Base beam for a robot's long axis, 1,464 long, 180 wide; 300 a year. Datum: near end x, centreline y, underside z.

- Stand: M8 at y ±70, x 122 to 1,322 every 200; 8 mm dowels at y −70, x 222 and 1,222.
- Rails, 20 wide, y ±53, z 14: M5 every 60, x 252 to 1,392.
- Bearing blocks and end plate, z 14, y ±53: M6 at x 8, 144.3, 202, 1,438, 1,456; 6 mm dowels at x 1,447.
- Side covers: inner faces y ±87 from z 44; six M4 at z 49, x 30 to 1,434.
- Sensors, y 0, z 10: M3 at x 229.5, 292, 1,253.
- Board, y −57, z 14: M3 at x 29, 99.
- Grease access: 6 mm, x 1,322, z 49.5, both sides.
- Brackets: M5 anywhere along, z 13 and 33.
- Earth: M5, x 757, y 90, z 23.

Carriages pull one rail up with 2 kN and push sideways with 2.3 kN each. Dry, dusty hall.

The section is the same from end to end and the brackets want free positions along it, so I extrude it in 6063-T6, saw it and anodise it. Only the base, the rail seats and their shoulders are milled. Anodising insulates, so a spot 12 mm across round the earth's M5 hole is masked first, and the earth lug lies on bare metal.

The floor is 10 mm thick in the middle and rises to z 14 at the rail seats. A 3 mm shoulder at y ±63 stands against each rail's outer side and takes the outward push, which the screws would otherwise hold by friction alone. At y ±70 the floor is 17 mm thick, which gives the M8 screws two diameters of thread.

The side walls run from y 77 to 90, room for two T-slots with a 6.2 mm mouth. Above z 44 they step in to 87, so the covers lap over them flush.

Under each rail a groove 16 mm wide and 1.5 mm deep keeps the burrs of the through-tapped holes off the stand.

The model, in build123d:

```python
"""X body."""

from collections import namedtuple
from build123d import *

UP = (0, 0, 1)
DOWN = (0, 0, -1)
BACK = (0, 1, 0)
UNDER = (Align.CENTER, Align.CENTER, Align.MAX)
PITCH = {2.5: 0.45, 3: 0.5, 4: 0.7, 5: 0.8, 6: 1, 8: 1.25}
CLEAR = {2.5: 2.9, 3: 3.4, 4: 4.5, 5: 5.5, 6: 6.6, 8: 9}
COUNTERBORE = {3: 6, 4: 7.5, 5: 9, 6: 11}
LEAD_IN = 0.5
TAP_RUN_OUT = 3  # pitches of core hole under a blind thread
REAM_STOCK, REAM_RUN_OUT = 0.2, 1
DOWEL_D, DOWEL_L = 6, 16
DOWEL_SLOT_RUN = 2
PROUD = 0.8  # a bearing pair stands out of its seat, so that the retainer clamps the narrowest pair too; its screws are drawn evenly to 0.6 N m
Bearing = namedtuple("Bearing", "bore outside width")
B6000 = Bearing(10, 26, 8)
B6002 = Bearing(15, 32, 9)
B7001 = Bearing(12, 28, 8)
B7002 = Bearing(15, 32, 9)
Servo = namedtuple("Servo", "side length encoder flange pilot circle screw shaft shaft_l plug rotor")
SERVO_400 = Servo(60, 115, 30, 7, 50, 70, 5, 14, 30, 20, 34)
BallScrew = namedtuple("BallScrew", "d lead thread nut_d nut_l flange_d flange_t flats circle bolt fixed tail drive_d")
SCREW_X = BallScrew(20, 40, 1223, 39, 37, 62, 10, 46, 50, 5, B7002, B6002, 12)  # the long leads of X and Y keep these screws under their whirling speed
SCREW_Y = BallScrew(16, 40, 943, 28, 45, 48, 10, 40, 38, 4, B7001, B6000, 10)
LOCK_THREAD_L = 11
DRIVE_END_L = 20
SHAFT_GAP = 3.5
Guide = namedtuple("Guide", "width high waist screw sink top gap block_w block_l steel_l along across")
GUIDE_20 = Guide(20, 17.5, 14.6, 5, 8.5, 30, 4.6, 44, 77.5, 50.5, 36, 32)
GUIDE_15 = Guide(15, 12.5, 11, 4, 5.3, 24, 4.5, 34, 56.8, 39.8, 26, 26)
RAIL_PITCH = 60
RAIL_GAP = 10
BUFFER_L = 20
SENSOR_SCREW = 10
STANDOFF = 6
SKIN = 3
SLOT = 16
WING = 11
OVERRUN, TRIP = 8, 1  # past each end of the stroke: where the buffer touches, and where the limit sensor switches
STRIP_T, STRIP_DOWN = 2, 9  # twice the drop from a sealing strip's middle to the underside of its neck, and that middle under the module's top
STRIP_RIB = 6.5
STRIP_RIB_H = 13.5
TAIL_L, TAIL_FEET, NUT_RECESS = 34, (8, 26), 7  # the recess leaves the far buffers 12 of travel
GREASE_HOLE = 6
FLAG_T = 1.5
FLAG_FOOT = 20
T_SLOTS, T_LIP, T_DEEP = (13, 33), 3, 9.2  # for slot 6 nuts


class Module:
    def __init__(self, **sizes):
        self.__dict__.update(sizes)
        self.length = self.end - self.start
        self.foot = self.rail + self.guide.width / 2  # the shoulders that locate rails and bearing blocks
        self.deck = self.seat + self.guide.top
        self.gallery = self.deck + WING / 2
        self.wing = self.rail + self.guide.block_w / 2 + (self.grip < WING)  # wider round sunk screws
        self.ribs = self.high - STRIP_RIB_H
        self.tail = self.shoulder + self.screw.thread
        self.stop = self.tail - NUT_RECESS  # the tail block's face
        self.block_l = 2 * self.screw.fixed.width + LOCK_THREAD_L + DRIVE_END_L + SHAFT_GAP + SERVO_400.shaft_l - PROUD
        self.collar = self.shoulder + PROUD  # where the screw bears on its fixed bearings
        self.motor = self.shoulder - self.block_l
        self.first = self.shoulder + BUFFER_L + OVERRUN  # the slider's near face at the start of its stroke
        self.slider = self.first + self.posed
        self.range = [-self.posed - OVERRUN, self.stroke - self.posed + OVERRUN]
        self.rail_l = self.stop - self.shoulder - 2 * RAIL_GAP
        self.middle = (self.shoulder + self.stop) / 2
        self.feet = (self.first_foot, self.block_l - 12)
        self.greasing = self.first + self.stroke + self.slider_l / 2  # the slider's nipples at the end of its stroke
        self.sensors = [self.first - TRIP - FLAG_T, self.first + 60, self.first + self.stroke + TRIP + FLAG_FOOT]  # limit, home, limit


X = Module(name="X", half=90, high=90, corner=14, seam=44, start=8, end=1472, slot=58, stroke=1000, posed=822, cover_screws=33,
           channel=38, floor=10, bed=10, seat=14, step=14, ledge=17, rail=53, axis=48, shoulder=222, slider_l=160, keel=29, block_screw=6, first_foot=12,
           guide=GUIDE_20, screw=SCREW_X, grip=11, fin_screws=(20, 80, 140), fin_dowels=(50, 110), laps=6, nut_turn=0, nut_port=25, greased=(-1, 1))
Y = Module(name="Y", half=56, high=85, corner=6, start=6, end=1040, slot=33, stroke=750, posed=58, cover_screws=13,
           channel=22, floor=22, bed=15, seat=34, step=19, ledge=37, rail=33, axis=51, shoulder=70, slider_l=130, keel=15.5, block_screw=5, first_foot=26,
           guide=GUIDE_15, screw=SCREW_Y, grip=7, fin_screws=(20, 110), fin_dowels=(50, 80), nut_turn=90, nut_port=13.5, greased=(-1,))
Y_GROOVES = (9, 30, 54)
Y_CELLS = ((4, 27, 5, 17), (39, 52, 5, 31))  # the cantilever's box, on each side of its middle web
X_WALL = 77
X_WALL_TOP = 54
END_PLATE_T = 16
BASE_RELIEF, BASE_RELIEF_W = 1.5, 16  # a groove in the base under each rail
X_FEET, X_FOOT_ROW, X_FOOT_DOWELS = range(122, 1400, 200), 70, (222, 1222)  # M8 and 8 H7 to the stand
GROOVE_DEEP = 0.7
Y_MOUNTS, Y_DOWELS, Y_TRAY_SCREWS = (46, 112, 178, 244), (80, 212), (346, 706)
STRAP_Z = 45
STRAP_SCREWS = (-9, 18)
PLATE_Y = 695
X_EARTH = (PLATE_Y + 70, 23)
BOARD_SCREWS = 70
X_BOARD = Location((72, -57, X.seat + STANDOFF))
Holes = namedtuple("Holes", "kind d depth way at through head sink along", defaults=(False, 0, 0, None))  # way: the face's outward normal; along: a slot's direction


def tapped(size, depth, way, at, through=False):
    return Holes("tap", size, depth, way, at, through)


def clearance(size, depth, way, at, sink=0):
    return Holes("drill", CLEAR[size], depth, way, at, True, COUNTERBORE[size] if sink else 0, sink)


def drilled(d, depth, way, at, through=True):
    return Holes("drill", d, depth, way, at, through)


def reamed(d, depth, way, at):
    return Holes("ream", d, depth, way, at)


def dowelled(way, at):
    return reamed(DOWEL_D, DOWEL_L / 2 + 0.5, way, at)


def mouths(holes, lift=0.0):
    """A place at each hole, looking out of it, so far above its mouth."""
    return [Location(Plane(Vector(p) + Vector(holes.way) * lift, z_dir=holes.way)) for p in holes.at]


def cut_dowel_slot(h):
    mouth = Plane(h.at[0], x_dir=h.along, z_dir=-Vector(h.way))
    for width, depth, taper in ((h.d, h.depth, 0), (h.d + 2 * LEAD_IN, 2 * LEAD_IN, 45)):
        with BuildSketch(mouth) as slot:
            SlotCenterToCenter(DOWEL_SLOT_RUN, width)
        extrude(slot.sketch, amount=depth, taper=taper, mode=Mode.SUBTRACT)


def cut_holes(table):
    for h in table.values():
        if h.kind == "slot":
            cut_dowel_slot(h)
            continue
        with Locations(*mouths(h)):
            Cylinder(h.d / 2, h.depth, align=UNDER, mode=Mode.SUBTRACT)
            if h.head:
                Cylinder(h.head / 2, h.sink, align=UNDER, mode=Mode.SUBTRACT)
            if h.kind == "tap" and not h.through:
                Cylinder((h.d - PITCH[h.d]) / 2, h.depth + TAP_RUN_OUT * PITCH[h.d], align=UNDER, mode=Mode.SUBTRACT)
            if h.kind == "ream":
                Cylinder((h.d - REAM_STOCK) / 2, h.depth + REAM_RUN_OUT, align=UNDER, mode=Mode.SUBTRACT)
            if h.kind in ("ream", "bore"):
                Cone(h.d / 2, h.d / 2 + LEAD_IN, LEAD_IN, align=UNDER, mode=Mode.SUBTRACT)


def outline(points):
    """A face through corners (x, y) or (x, y, radius)."""
    turning = sum(a[0] * b[1] - b[0] * a[1] for a, b in zip(points, [*points[1:], points[0]]))
    with BuildSketch() as sketch:
        Polygon(*[p[:2] for p in (points if turning > 0 else points[::-1])], align=None)
        for x, y, radius in [p for p in points if len(p) > 2 and p[2]]:
            fillet(sketch.vertices().sort_by_distance((x, y, 0))[0], radius)
    return sketch.sketch


def prism(points, plane, start, end, mode=Mode.ADD):
    """Extrudes an outline between two heights over a plane."""
    extrude(plane.offset(start) * outline(points), amount=end - start, dir=plane.z_dir, mode=mode)


def oblong(x0, x1, y0, y1, radius=0):
    return [(x0, y0, radius), (x1, y0, radius), (x1, y1, radius), (x0, y1, radius)]


def flipped(points):
    return [(-p[0], *p[1:]) for p in reversed(points)]


def both_sides(points):
    return [*points, *flipped(points)]


def spot(place, point=(0, 0, 0)):
    return tuple((place * Pos(*point)).position)


def rail_screws(m):
    count = int((m.rail_l - 20) // RAIL_PITCH) + 1
    return [(k - (count - 1) / 2) * RAIL_PITCH for k in range(count)]


def lap_screws(m):
    margin = 30
    return [margin + k * (m.length - 2 * margin) / (m.laps - 1) for k in range(m.laps)]


def board_holes(place, lift=0.0):
    return [spot(place, (s * BOARD_SCREWS / 2, 0, lift)) for s in (-1, 1)]


def strip_rib(m, way):
    """One edge of a slot, from the module's top round the rib with the strip's T-groove; way: 1 the outer edge, -1 the inner."""
    z = m.high - STRIP_DOWN
    edge = [(0, m.high, 1), (0, z + 1.4), (1.5, z + 1.4), (1.5, z + 2.5), (4.5, z + 2.5), (4.5, z - 2.3), (1.5, z - 2.3), (1.5, z - STRIP_T / 2), (0, z - STRIP_T / 2),
            (0, m.ribs, 1), (STRIP_RIB, m.ribs, 2), (STRIP_RIB, m.high - SKIN, 1)]
    return [(m.slot + way * (SLOT / 2 + p[0]), *p[1:]) for p in edge]


def round_shoulder(m):
    return [(m.half, m.high, m.corner), *strip_rib(m, 1), (m.half - SKIN, m.high - SKIN, m.corner - SKIN)]


def body_section(m, stock=0.0):
    """X is a channel that the stand stiffens. Y overhangs: it is a box of four cells, with side walls of the module's full depth."""
    side = [(m.half - 2 - stock, -stock), (m.half, 2)]
    if m is X:
        lip, deep, near, far = m.half - T_LIP, m.half - T_DEEP, m.rail - BASE_RELIEF_W / 2, m.rail + BASE_RELIEF_W / 2
        side = [(near, -stock), (near, BASE_RELIEF, 1), (far, BASE_RELIEF, 1), (far, -stock), *side]
        for z in T_SLOTS:
            side += [(m.half, z - 3.1), (lip, z - 3.1), (lip, z - 5.5), (deep, z - 5.5, 1), (deep, z + 5.5, 1), (lip, z + 5.5), (lip, z + 3.1), (m.half, z + 3.1)]
        side += [(m.half, m.seam - 1), (m.half - 1, m.seam), (m.half - SKIN, m.seam), (m.half - SKIN, X_WALL_TOP, 1), (X_WALL, X_WALL_TOP, 1), (X_WALL, m.ledge, 1)]
    else:
        for z in Y_GROOVES:
            side += [(m.half, z - 1), (m.half - GROOVE_DEEP, z), (m.half, z + 1)]
        side += [*round_shoulder(m), (m.half - SKIN, m.ledge, 0.5)]
    return both_sides(side + [(m.foot - stock, m.ledge), (m.foot - stock, m.seat + stock), (m.channel, m.seat + stock), (m.channel, m.floor, 2)])


def body_hollows(m):
    return [] if m is X else [oblong(*sorted((s * y0, s * y1)), z0, z1, 2) for y0, y1, z0, z1 in Y_CELLS for s in (-1, 1)]


BLOCK_POCKET = oblong(-12, Y.shoulder + 9 - Y.start, -Y.foot, Y.foot, 8.5)
SENSOR_POCKETS = [oblong(first - 65 - Y.start, last + 14 - Y.start, -12, 12, 8.5) for first, last in (Y.sensors[:2], Y.sensors[2:] * 2)]


def body_holes(m):
    def on_seats(xs, sides=(-1, 1), z=m.seat):
        return [(x - m.start, s * m.rail, z) for x in xs for s in sides]

    deep, wall, face = (m.seat - BASE_RELIEF, 10, m.half - SKIN) if m is X else (12, SKIN, m.half)
    table = {
        "rail": tapped(m.guide.screw, deep, UP, on_seats([m.middle + x for x in rail_screws(m)]), m is X),
        "drive block": tapped(m.block_screw, deep, UP, on_seats([m.motor + x for x in m.feet] + ([m.start + END_PLATE_T / 2] if m is X else []), z=m.step), m is X),
        "tail block": tapped(m.block_screw, deep, UP, on_seats([m.stop + x for x in TAIL_FEET]), m is X),
        "tail dowel": dowelled(UP, on_seats([m.stop + TAIL_L / 2])),
        "sensor": tapped(3, 7, UP, [(x - SENSOR_SCREW - m.start, 0, m.bed) for x in m.sensors]),
        **{f"grease {s}": drilled(GREASE_HOLE, wall, (0, s, 0), [(m.greasing - m.start, s * face, m.gallery)]) for s in m.greased},
    }
    if m is X:
        for name, s in (("right cover", -1), ("left cover", 1)):
            table[name] = tapped(4, wall, (0, s, 0), [(x, s * face, m.seam + 5) for x in lap_screws(m)], True)
        table["board"] = tapped(3, 8, UP, board_holes(Pos(-m.start, 0, 0) * X_BOARD, -STANDOFF))
        table["earth"] = tapped(5, m.half - X_WALL, BACK, [(X_EARTH[0] - m.start, m.half, X_EARTH[1])], True)
        table["stand"] = tapped(8, m.ledge, DOWN, [(x, s * X_FOOT_ROW, 0) for x in X_FEET for s in (-1, 1)], True)
        table["stand dowel"] = reamed(8, 10, DOWN, [(x, -X_FOOT_ROW, 0) for x in X_FOOT_DOWELS])
    else:
        for s in (-1, 1):
            table[f"strap {s}"] = clearance(4, SKIN, (0, s, 0), [(x, s * m.half, STRAP_Z) for x in (-STRAP_SCREWS[0], m.length + STRAP_SCREWS[0])])
        table["bracket"] = tapped(6, 12, DOWN, on_seats(Y_MOUNTS, z=0))
        table["tray"] = tapped(6, 12, DOWN, on_seats(Y_TRAY_SCREWS, (1,), 0))
        table["bracket dowel"] = dowelled(DOWN, on_seats(Y_DOWELS, (-1,), 0))
    return table


m = X

with BuildPart() as body:
    prism(body_section(m), Plane.YZ, 0, m.length)
    for hollow in body_hollows(m):
        prism(hollow, Plane.YZ, 0, m.length, Mode.SUBTRACT)
    if m is Y:
        prism(BLOCK_POCKET, Plane.XY, m.step, m.ledge, Mode.SUBTRACT)
        for pocket in SENSOR_POCKETS:
            prism(pocket, Plane.XY, m.bed, m.floor, Mode.SUBTRACT)
    cut_holes(body_holes(m))

result = body.part
```
